A transformer has to show its ratings, connection diagram and serial number for its whole life. Design the blank plate; the data are marked on it afterwards.

- It lies flat on a painted steel carrier, 216 x 130 and 2 thick, on the rear of the tank.
- The carrier has four 3.1 mm holes for it, on a rectangle of 160 x 90 about its centre.
- The carrier should frame it on all sides.
- No load except wind and cleaning.
- Outdoors for decades: rain, sun, -25 to 40 °C, now and then a film of oil. The marking must not depend on paint or on a coating that can peel.
- Yearly need: 400.

Legibility after decades outdoors rules the choice: stainless 304 needs no coating, so there is nothing under the marking that can rust or flake.

- **Size 180 x 110:** this puts 10 mm of sheet outside each rivet centre and leaves the carrier showing by 18 at the ends and 10 above and below.
- **Thickness 1:** with the carrier's 2 it makes up the 3 mm that a 3 x 3 blind rivet grips. Thicker sheet would leave the rivet too short to close properly.
- **Holes 3.1:** the 3 mm rivets pass with 0.1 of play, so the plate cannot shift visibly.
- **Corners rounded to 4:** sharp corners of thin stainless sheet would cut a hand that wipes the plate.
- **Process:** the outline and four holes are one laser cut. At 400 a year a punching die would not pay.

CAD program (build123d, mm):

```python
"""Rating plate."""

from build123d import *

RATING_PLATE = (180, 110, 1)
RATING_RIVETS = (160, 90)
SIDES = (-1, 1)


def plate(length, width, thickness, holes=(), hole_d=0, corner=0):
    with BuildPart() as piece:
        with BuildSketch() as face:
            Rectangle(length, width)
            if corner:
                fillet(face.vertices(), corner)
            if holes:
                with Locations(*holes):
                    Circle(hole_d / 2, mode=Mode.SUBTRACT)
        extrude(amount=thickness)
    return piece.part


def corners_of(length, width):
    return [(sx * length / 2, sy * width / 2) for sy in SIDES for sx in SIDES]


result = plate(*RATING_PLATE, corners_of(*RATING_RIVETS), 3.1, corner=4)
```
